In two joints of a robot arm a belt pulley drives a reducer through a short shaft. This part carries that shaft's bearings and closes the reducer's grease space. Measure along the shaft from the reducer's back face, outwards positive.

- Reducer: a recess 40 mm across and 6 mm deep, whose floor has a 26 mm hole; four M3 threads on a 50 mm circle; an O-ring of 44 mm mean diameter in its back face, of 1 mm cord in a groove 0.8 mm deep.
- Arm wall: an 84 mm bore from 0 to 8 mm, to be centred on the reducer.
- Two bearings 17 × 30 × 7 mm, at −6 to 1 and 11 to 18 mm, with a 20 × 30 × 7 mm lip seal between them.
- The pulley turns around the outer bearing: its rim starts at 7.5 mm at the more heavily loaded joint and at 11.5 mm at the other, its inside is 36.5 mm across, and its web is at 21 mm.
- Belt pull at the more heavily loaded joint: 253 N at peak, plus preload, centred at 17 mm. At the other: 137 N, centred at 21 mm.
- 500 a year.

Because the pulley reaches back over the outer bearing, the belt's 253 N acts only 2.5 mm beyond that bearing's middle. The outer bearing then takes 253 × 19.5 / 17 = 290 N, before preload.

That fixes the nose: 35 mm outside and 30 mm inside. It leaves a 2.5 mm wall and 0.75 mm of air to the pulley. The nose ends at 20 mm, 1 mm short of the web.

One 30 mm bore takes both bearings and the seal. A lip at the outer end stops them, and the reducer's recess floor closes the other end, with 0.2 mm of float. The pilot is 5.8 mm long in a recess 6 mm deep. A 6 mm pilot has no gap at its end: one only 0.1 mm too long holds the flange off the reducer and takes half of the O-ring's 0.2 mm squeeze. The bearings' float doesn't depend on the pilot's length, since the lip and the recess floor set it.

The 5 mm flange does three jobs: it squeezes the O-ring, fills the 84 mm bore to centre the wall, and takes the screws. They are countersunk because the pulley rim runs as near as 2.5 mm above them.

It is turned from C45, which expands like the bearing rings. The flange is drilled in a jig, and the part is oiled.

CAD program (CadQuery, mm):

```python
"""Input housing."""

import cadquery as cq

LEAD_IN = 0.5
SLIP = 0.04  # off a pilot or shaft that slides in
CLEAR = {3: 3.4}  # ISO 273
SINK = {3: 6.8}  # ISO 10642
BEARINGS = {"6903": (17, 30, 7)}  # ISO 15
INPUT_PILOT, INPUT_DEPTH, INPUT_FLANGE, INPUT_FLANGE_T, INPUT_PCD = 40, 6, 84, 5, 50  # the pilot sits in the reducer, the flange in the arm wall
INPUT_COLLAR = 10
INPUT_NOSE = 35
PILOT_GAP = 0.2  # from the pilot's end to the floor of the reducer's recess, so that the flange seats first
LIP_LEAD_IN = 0.3


def input_housing_shape():
    """The bearings slide in with the shaft seal between them, and lie between its lip and the reducer. Its flange squeezes an O-ring on the reducer's back.
    z runs outwards from the floor of the reducer's recess, which lies 6 mm inside its back face; the pilot ends just short of it."""
    _, outer, width = BEARINGS["6903"]
    inside, lip = 2 * width + INPUT_COLLAR, 2
    flange = (INPUT_DEPTH, INPUT_DEPTH + INPUT_FLANGE_T)
    top, shoulder = inside + lip, inside + 0.2

    pilot_r = (INPUT_PILOT - SLIP) / 2
    flange_r = (INPUT_FLANGE - SLIP) / 2
    nose_r = INPUT_NOSE / 2
    bore_r = outer / 2
    lip_r = (outer - 4) / 2

    outside_line = [
        (pilot_r - LEAD_IN + PILOT_GAP, PILOT_GAP),
        (pilot_r, LEAD_IN),
        (pilot_r, flange[0]),
        (flange_r - LEAD_IN, flange[0]),
        (flange_r, flange[0] + LEAD_IN),
        (flange_r, flange[1] - LEAD_IN),
        (flange_r - LEAD_IN, flange[1]),
        (nose_r, flange[1]),
        (nose_r, top - LEAD_IN),
        (nose_r - LEAD_IN, top),
    ]
    inside_line = [
        (lip_r + LIP_LEAD_IN, top),
        (lip_r, top - LIP_LEAD_IN),
        (lip_r, shoulder + LIP_LEAD_IN),
        (lip_r + LIP_LEAD_IN, shoulder),
        (bore_r, shoulder),
        (bore_r, LEAD_IN),
        (bore_r + LEAD_IN - PILOT_GAP, PILOT_GAP),
    ]

    return (
        cq.Workplane("XZ")
        .polyline(outside_line + inside_line)
        .close()
        .revolve(360, (0, 0), (0, 1))
        # flange screws
        .copyWorkplane(cq.Workplane("XY", origin=(0, 0, flange[1])))
        .polarArray(INPUT_PCD / 2, 45, 360, 4)
        .cskHole(CLEAR[3], SINK[3], 90, depth=INPUT_FLANGE_T)
    )


result = input_housing_shape()
```
